The table of a stone saw is a welded steel frame covered with pine boards. The boards run across it and rest on the frame's sides, 970 from the middle, which is too far for them under a heavy block. They need a support along the middle line.

It fits between two cross tubes, 100 wide and 140 deep, whose facing sides are 1300 apart, and is fixed to them. Its top must be level with theirs. With 3100 kg spread over the table, the boards load it with 6.3 N per mm of length.

Two lifting cylinders pass beneath, 540 to each side of its mid-length. Their barrels come up to 113 below the frame's top when the table is level. The table also tilts to 85 degrees. Water and slurry drip through the boards. One per table, 60 a year.

A rectangular tube suits it: closed against slurry, stiff sideways when the table stands up, and ready to weld once sawn to 1300.

The cylinders limit the depth. A tube as deep as the cross members, 140, would hit the barrels. At 80 deep it clears them by 33.

The section is 60 x 80 x 4 in S235. Taken as simply supported, it sees 6.3 x 1300² / 8 = 1.33 million N mm. At mid-length, less the vent hole, its section modulus is 21,100 mm³, so the stress is 63 MPa. The sag is about 1.2 mm, and less in fact because the ends are welded. The 60 width gives the boards a broad seat.

Welding closes both ends, so a 6 mm hole in the underside lets hot gas out. It points down, so that slurry does not run in and any water drains.

The model, in FreeCAD:

```python
"""Middle stringer. It lies along x with its top toward +z; the origin is the tube's centre, 40 below the frame's top."""

import FreeCAD as App
import Part
from FreeCAD import Vector

VENT = 6  # in every section that welding closes
DECK_CROSS = (100, 140, 5)
STRINGER = (60, 80, 4)
CROSS_Y = 700
MIDDLE_BAY = 2 * CROSS_Y - DECK_CROSS[0]


def rounded_bar(length, w, h, r):
    """Bar along x, centred on the origin, with its long edges rounded."""
    bar = Part.makeBox(length, w, h, Vector(-length / 2, -w / 2, -h / 2))
    return bar.makeFillet(r, [e for e in bar.Edges if e.BoundBox.XLength > length / 2])


def hollow(length, w, h, wall):
    """Rectangular tube along x."""
    outside = rounded_bar(length, w, h, 1.5 * wall)
    inside = rounded_bar(length, w - 2 * wall, h - 2 * wall, 0.5 * wall)
    return outside.cut(inside)


def deck_tube(section, length):
    w, h, wall = section
    vent = Part.makeCylinder(VENT / 2, wall, Vector(0, 0, -h / 2))
    return hollow(length, w, h, wall).cut(vent)


tube = deck_tube(STRINGER, MIDDLE_BAY)

result = tube
Part.show(result)
```
